A gripper has to stand beside the axis of a turning flange, not on it. This part lies on the flange and carries the gripper's upright.

Datum: flange face and swing axis, x to the right, y to the back.

- Flange, 85.7 mm across: M4 threads on a 57.15 mm circle and 3 mm dowel holes, 4 mm deep, on 44.45 mm; both patterns on the x and y axes.
- Upright: foot 31 × 10.8 mm with 1.6 mm corners, centred at x −24.7, y 3.1, 10.1 mm above the flange. Two M4 threads in it, 8.5 mm deep, at x −30 and −14.5. Its place must repeat after service.
- Gripper: hangs in front of the upright, its underside 12.2 mm above the flange.
- Shock at the end of the swing: up to 34 N m about the axis.
- 300 pieces yearly.

The upright's foot is 10.1 mm up and the gripper's underside at 12.2 mm. A plate 11.1 mm thick fits between, with a seat sunk 1 mm into it. The seat's two walls, at the front and right, locate the foot. It is open at the back, and at the left, where the upright overhangs the plate.

The outline is a 69.8 mm disc cut off straight 8.5 mm behind the axis, flush with the upright's back. Two M4 screws in counterbores hold it down, and two pressed 3 mm dowels take the shock. They stand 31.4 mm apart, so each carries 34 / 0.0314 = 1,080 N, about 45 MPa on 8 mm of hole. The flange, also of 6061, has the harder end: the 12 mm dowels reach 3.7 mm into it and bear on 2.9 mm between the lead-ins, so 1,080 / (3 × 2.9) = 124 MPa.

That is under half of the 275 MPa at which 6061-T6 yields. Everything that locates is milled from the top in one set-up. The upright's screws come from below, with their heads sunk 5.3 mm so that the plate lies flat.

The model, in CadQuery:

```python
"""Adapter."""

import math

import cadquery as cq

CLEARANCE = {3: 3.4, 4: 4.5}
LEAD = 0.3  # lead-in and edge chamfer
DOWEL_D = 3
PRESS = 0.025
DOWEL_TIGHT = DOWEL_D - PRESS
TOOL_CIRCLE = 57.15
TOOL_DOWEL_CIRCLE = 44.45
ADAPTER_D, ADAPTER_T, ADAPTER_BACK, ADAPTER_CORNER = 69.8, 11.1, 8.5, 3
ADAPTER_STEP_Y, ADAPTER_STEP = -16.3, 0.5
COUNTERBORE_D, COUNTERBORE_FLOOR = 8, 5.8
ADAPTER_DOWEL_TOP = 8.3
PUNCH_D = 3.6
GRIP_X = -24.7
GRIP_W = 31
UPRIGHT_T, UPRIGHT_CORNER, UPRIGHT_SEAT = 10.8, 1.6, 1
UPRIGHT_Y, GRIP_Y = ADAPTER_BACK - UPRIGHT_T / 2, ADAPTER_BACK - UPRIGHT_T
UPRIGHT_FOOT = ADAPTER_T - UPRIGHT_SEAT
FOOT_SCREWS_X = (-30, -14.5)
FOOT_BORE_D = 7.6
FOOT_BORE_DEPTH = 5.3


def adapter_blank():
    half = math.sqrt((ADAPTER_D / 2) ** 2 - ADAPTER_BACK**2)
    return (
        cq.Workplane("XY")
        .moveTo(half, ADAPTER_BACK)
        .threePointArc((0, -ADAPTER_D / 2), (-half, ADAPTER_BACK))
        .close()
        .extrude(ADAPTER_T)
        .edges("|Z")
        .fillet(ADAPTER_CORNER)
    )


ADAPTER_SCREWS = [(TOOL_CIRCLE / 2, 0), (0, -TOOL_CIRCLE / 2)]
ADAPTER_DOWELS = [(0, -TOOL_DOWEL_CIRCLE / 2), (-TOOL_DOWEL_CIRCLE / 2, 0)]


def upright_seat():
    """Its two walls locate the upright."""
    return (
        cq.Workplane("XY", origin=(GRIP_X, GRIP_Y, UPRIGHT_FOOT))
        .box(GRIP_W, GRIP_W / 2, UPRIGHT_SEAT, centered=(True, False, False))
        .edges("|Z")
        .fillet(UPRIGHT_CORNER)
    )


# the front lies a little lower
front = cq.Workplane("XY", origin=(0, ADAPTER_STEP_Y - ADAPTER_D / 2, ADAPTER_T - ADAPTER_STEP)).box(
    ADAPTER_D, ADAPTER_D, ADAPTER_T, centered=(True, True, False)
)

adapter = (
    adapter_blank()
    .cut(front)
    .cut(upright_seat())
    .copyWorkplane(cq.Workplane("XY", origin=(0, 0, ADAPTER_T)))
    .pushPoints(ADAPTER_SCREWS)
    .cboreHole(CLEARANCE[4], COUNTERBORE_D, ADAPTER_T - COUNTERBORE_FLOOR)
    .copyWorkplane(cq.Workplane("XY", origin=(0, 0, ADAPTER_T)))
    .pushPoints(ADAPTER_DOWELS)
    .cboreHole(DOWEL_TIGHT, PUNCH_D, ADAPTER_T - ADAPTER_DOWEL_TOP)
)
adapter = (
    adapter.faces("<Z")
    .edges("%CIRCLE")
    .edges(cq.selectors.RadiusNthSelector(0))
    .chamfer(LEAD)
)
# YX looks down: its x is the part's y
adapter = (
    adapter.copyWorkplane(cq.Workplane("YX"))
    .pushPoints([(UPRIGHT_Y, x) for x in FOOT_SCREWS_X])
    .cboreHole(CLEARANCE[4], FOOT_BORE_D, FOOT_BORE_DEPTH)
)

result = adapter
```
